- Hides the leads and sensor on one side of a drone's camera pod, and stops the pod when a hard landing pushes it up.
- Datum: the pod's tilt axis and middle plane. x fore and aft, y up, w outward.
- Support behind: plate from w 20 to 21.3, with screw posts for 1.7 mm countersunk screws (head 3.2 mm) at x ±11, y −3, ending at w 23.7. A 20 mm wide bridge of the plate runs down past y −10. Its lower ledge lies at y −10.1.
- Leads up to 1.1 mm thick climb outside the plate and leave upward.
- Drone's belly: underside at y 11, opening to x ±12.4 and w 26.5 (x ±16.5 inside w 21.3). The pod needs 1.8 mm of free play in it, and about 2 mm of rise before it stops.
- Load: 50 N upward, from ledge to belly.
- Full sun, 0 to 40 °C.
- Quantity: 40,000 a year.

Sun and a visible face point to ASA, moulded as a shallow cap with 1 mm walls.

- The cap's outer face is at w 24.7, so it seats on the posts at 23.7 and leaves 2.4 mm outside the plate for the leads. The top is open to let them out.
- The neck is 21.2 mm wide, which gives 1.8 mm of play each way in the belly's opening.
- Below the neck the cap widens to 30.4 mm. These shoulders can't pass the opening: they meet the belly's edge after 2.2 mm of rise.
- The countersunk heads centre the cap without play, so a knock runs through its two screws first: 25 N each, on about 1.6 mm² of countersink, is 16 MPa, and ASA yields at about 40. The lower edge stands 0.1 mm above the support's ledge, which catches the cap if it slips on its screws. At the screw holes, face and sides still have about 32 mm²: 50 N gives 1.6 MPa.
- A notch in the lower wall clears the plate's bridge.
- The screw heads are countersunk and lie 0.1 mm below the face.

CAD program (build123d, mm):

```python
"""Cheek cover."""

import math
from build123d import *

SMALL_CLEAR = 2
FIT = 0.1                           # play a side between mouldings
CHEEK_IN = 20
CHEEK_PLATE = 21.3
COVER_OUT = 24.7
CHEEK_STEP = -10
COVER_TOP = 12.8
COVER = [(13.6, CHEEK_STEP), (15.2, -5), (15.2, 8.4), (10.6, 9), (10.6, COVER_TOP)]  # its shoulders are the pod's bump stop under the belly
COVER_SCREWS, COVER_WALL, SUNK_SCREW = [(11, -3), (-11, -3)], 1, (1.7, 4.5, 3.2)  # diameter, length and head


def both_sides(half, z=0):
    """A closed row of points from its right half, which runs upward."""
    return [(x, y, z) for x, y in half] + [(-x, y, z) for x, y in half[::-1]]


def outline(points, radii=None, inset=0.0):
    """An anticlockwise polygon with rounded corners, moved inward by inset."""
    points, corners = [Vector(*p) for p in points], []
    for a, b, c, r in zip(points[-1:] + points, points, points[1:] + points[:1], radii or [0] * len(points)):
        before, after = (b - a).normalized(), (c - b).normalized()
        turn = math.atan2(before.cross(after).Z, before.dot(after))
        left = Vector(0, 0, 1).cross(before + after).normalized()
        b += left * (inset / math.cos(turn / 2))
        r = max(r - math.copysign(1, turn) * inset, 0.3) if r else 0
        reach = r * abs(math.tan(turn / 2))
        corners.append((b - before * reach, b + left * math.copysign(r / math.cos(turn / 2) - r, turn), b + after * reach))
    edges = []
    for (start, middle, end), (following, _, _) in zip(corners, corners[1:] + corners[:1]):
        edges += [Edge.make_three_point_arc(start, middle, end)] if start != end else []
        edges.append(Edge.make_line(end, following))
    return Wire(edges)


def block(x0, x1, y0, y1, z0, z1):
    return Solid.make_box(abs(x1 - x0), abs(y1 - y0), abs(z1 - z0), Plane((min(x0, x1), min(y0, y1), min(z0, z1))))


def cover_plan(z, inset=0.0, top=COVER_TOP):
    half = COVER[:-1] + [(COVER[-1][0], top)]
    return outline(both_sides(half, z), (2, 6, 1.6, 0.6, 0, 0, 0.6, 1.6, 6, 2), inset)


with BuildPart() as cover:
    add(Solid.make_loft([cover_plan(CHEEK_IN, 0, COVER_TOP + 3), cover_plan(COVER_OUT - 0.7, 0.08, COVER_TOP + 3), cover_plan(COVER_OUT, 0.8, COVER_TOP + 3)], ruled=True))
    add(Solid.make_loft([cover_plan(CHEEK_IN - 1, 0.98, COVER_TOP + 6), cover_plan(COVER_OUT - COVER_WALL, 1.1, COVER_TOP + 6)], ruled=True), mode=Mode.SUBTRACT)
    add(block(-10.2, 10.2, CHEEK_STEP - 1, CHEEK_STEP + 3, CHEEK_IN - 1, CHEEK_PLATE), mode=Mode.SUBTRACT)
    split(bisect_by=Plane((0, COVER_TOP, CHEEK_IN), z_dir=(0, 1, 0.02)), keep=Keep.BOTTOM)
    with Locations(*[(x, y, COVER_OUT) for x, y in COVER_SCREWS]):
        CounterSinkHole(SMALL_CLEAR / 2, SUNK_SCREW[2] / 2 + FIT, 2 * COVER_WALL, 90)

result = cover.part
```
